A track's rollers run between two upright plates, and four of these bars hold the outer plate to the inner one.

- The plates are 4 mm thick and stand 103 mm apart, face to face. Each has an 8.4 mm hole for an M8 screw on the bar's axis.
- The inner plate is fixed to the chassis.
- A 52 mm roller turns beside the bar, with its axis parallel and 40.5 mm away.
- A van strap can pull the outer plate with 1,650 N along the track, shared by the four bars. Pulling outward, it loads one bar with up to 630 N.
- Rain, wash water and grit reach the bar.
- 1,200 are needed a year.

The pull along the track decides the diameter. Each bar takes 412 N and is clamped at both ends, so its end moment is 412 × 103 / 2 = 21 N m. A 16 mm bar with an 8 mm thread in it has a section modulus of 377 mm³, which gives 56 MPa. The outward pull of 630 N adds only 4 MPa on 151 mm².

Bright 6061-T6 bar already has the right diameter, so the lathe only faces it to 103 mm and taps both ends. At 1,200 a year that short cycle matters. The M8 threads are 20 mm deep, 2.5 diameters, because aluminium threads need length. Anodising protects the bar from the wet.

The roller passes with 40.5 - 26 - 8 = 6.5 mm to spare, enough for grit to fall through.

The part in CadQuery (millimetres):

```python
"""Tie bar."""

import cadquery as cq

PITCH = {3: 0.5, 4: 0.7, 5: 0.8, 6: 1, 8: 1.25}
LEAD_IN = 0.5
CARRIER_GAP = 103
TIE_BAR = (16, CARRIER_GAP)
TIE_TAP = 20


def tap_drill(d, pitch):
    return round(d - pitch + 0.001, 1)


def tapped(body, face, d, depth):
    """Blind threads, drilled three pitches deeper."""
    pitch = PITCH[d]
    return (
        body.faces(face)
        .workplane(origin=(0, 0, 0))
        .cboreHole(tap_drill(d, pitch), d, depth, depth + 3 * pitch)
    )


diameter, length = TIE_BAR

bar = (
    cq.Workplane("XY")
    .circle(diameter / 2)
    .extrude(length)
    .faces("<Z or >Z")
    .edges()
    .chamfer(LEAD_IN)
)
bar = tapped(bar, "<Z", 8, TIE_TAP)
bar = tapped(bar, ">Z", 8, TIE_TAP)

result = bar
```
